This ring is the fixed half of a robot joint's output bearing. Measure along the axis from the rollers' plane, with + toward the motor.

Thirty-six rollers, 5 x 4.8 mm, lie alternately crossed at 45° on a 70 mm circle, with 0.002 mm preload. The outer ring's shoulders are at 70.6 mm. A shaft seal with a 68 mm bore runs on the ring, its lips between +6.6 and +9.1.

At +11.5 a gear flange seats on the front. Its spigot is 53.995 h5, 2.5 mm long, and a 1 mm O-ring of 54 mm bore must be squeezed to 0.8 mm under the flange. M3 screws enter up to 6 mm deep on a 62 mm circle, in eight groups 45° apart, at -11.25, 0 and +11.25° in each.

Behind, a flexing diaphragm has its face at -6. Gear teeth 51.1 mm across pass through the bore at assembly.

Loads are 187 N m tilting and 87 N m torque. Grease lubricated, 5,000 a year.

Rolling contact under a 187 N m tilting moment calls for bearing steel. The ring is forged in 100Cr6, turned and tapped; raceway and seal land are then hardened to 60 HRC and ground. The bore is ground after hardening too, in one holding with the raceway, so that it runs true to it within 0.006 mm.

A 90° V carries both roller directions. A relief 0.6 mm wide at its point lets the grinding wheel run out. Shoulders of 69.4 mm leave 0.6 mm to the outer ring and support 4.15 mm of each roller.

The ring is 16.5 mm long, so its rear face stays 1 mm clear of the diaphragm. The 54 H6 bore centres the gear flange and passes the 51.1 mm teeth.

In front of the raceway the ring steps down to the 68 mm land, with a tapered lead-in for the lips. The 24 threads are 6 mm deep in 7.5 mm core holes, which stop 2.3 mm short of the raceway's flank. A recess 0.8 mm deep and 56.8 mm across takes the O-ring.

CAD program (build123d, mm):

```python
"""Inner ring. z = 0 is its rear face, the rollers' plane lies at z = 5, and +z is toward the motor.

INNER_Z and ROLLER_Z count from a plane 4.5 behind the diaphragm's face.
"""

from math import cos, radians, sin, sqrt
from build123d import *

EDGE = 0.3                                          # usual chamfer
FINE_EDGE = 0.2                                     # at holes and on thin rings
M3 = 3
M3_CORE = 2.5
THREAD_DEPTH, CORE_DEPTH = 6, 7.5                   # of the M3 threads and their core holes
SEAL_BORE = 68
ROLLER_PCD = 70
ROLLER_D = 5
PRELOAD = 0.002                                     # on each roller; the rollers' sort is chosen to suit the measured grooves
VEE = (ROLLER_D - PRELOAD) / sqrt(2)                # from the rollers' centre to the point of a 90 degree groove
RELIEF_W, RELIEF_DEPTH = 0.6, 0.1                   # grinding relief at that point
INNER_W = 16.5
INNER_D, INNER_BORE = 69.4, 54                      # the bore is H6 and centres the gear flange
INNER_SHOULDER = 9.5                                # length of the raceway's shoulder
SEAL_LEAD = 0.6                                     # length of the lead-in for the seal's lips
SPLINE_GROOVE_D = 56.8                              # recess for the O-ring
CORD_ROOM = 0.8
SPLINE_PCD, SPLINE_GROUPS, SPLINE_STEP = 62, 8, 11.25
RIM_T = 3
RIM_SPIGOT_L = 1.5
INNER_Z = RIM_T + RIM_SPIGOT_L + 1                  # 1 clear of the diaphragm
ROLLER_Z = 10.5
SPLINE_ANGLES = [360 / SPLINE_GROUPS * k + SPLINE_STEP * side for k in range(SPLINE_GROUPS) for side in (-1, 0, 1)]


def polar(r, angle):
    return r * cos(radians(angle)), r * sin(radians(angle))


def on_face(pcd, angles, z, way=1):
    """Planes for holes on a circle, in a face that looks along +z or -z."""
    return [Plane((*polar(pcd / 2, angle), z), z_dir=(0, 0, way)) for angle in angles]


def section(corners, blends=()):
    """Half section of a turned piece from its (r, z) corners; blends are (corner, radius)."""
    with BuildSketch(Plane.XZ) as sketch:
        Polygon(*corners, align=None)
        for corner, radius in blends:
            fillet(sketch.vertices().sort_by_distance(corner)[0], radius)
    return sketch.sketch


def raceway(shoulder_r, z, side, back=0, relief=RELIEF_W):
    """Corners of a V groove with its relief, rising in z; side is 1 in the outer ring and -1 in the inner; back sets its flanks back."""
    point = ROLLER_PCD / 2 + side * (VEE + back * sqrt(2))
    half, flank_end, floor = abs(point - shoulder_r), point - side * relief / 2, point + side * RELIEF_DEPTH
    return [(shoulder_r, z - half), (flank_end, z - relief / 2), (floor, z - relief / 2),
            (floor, z + relief / 2), (flank_end, z + relief / 2), (shoulder_r, z + half)]


r, land, bore, recess = INNER_D / 2, SEAL_BORE / 2, INNER_BORE / 2, SPLINE_GROOVE_D / 2
floor = INNER_W - CORD_ROOM
with BuildPart() as ring:
    revolve(section([
        (bore + EDGE, 0), (r - EDGE, 0), (r, EDGE), *raceway(r, ROLLER_Z - INNER_Z, -1),
        (r, INNER_SHOULDER), (land, INNER_SHOULDER + r - land), (land, INNER_W - SEAL_LEAD), (land - EDGE, INNER_W),
        (recess, INNER_W), (recess, floor), (bore + EDGE, floor), (bore, floor - EDGE), (bore, EDGE)]), Axis.Z)
    with Locations(*on_face(SPLINE_PCD, SPLINE_ANGLES, INNER_W)):
        Hole(M3_CORE / 2, CORE_DEPTH)
        CounterSinkHole(M3 / 2, M3 / 2 + FINE_EDGE, THREAD_DEPTH, 90)

result = ring.part
```
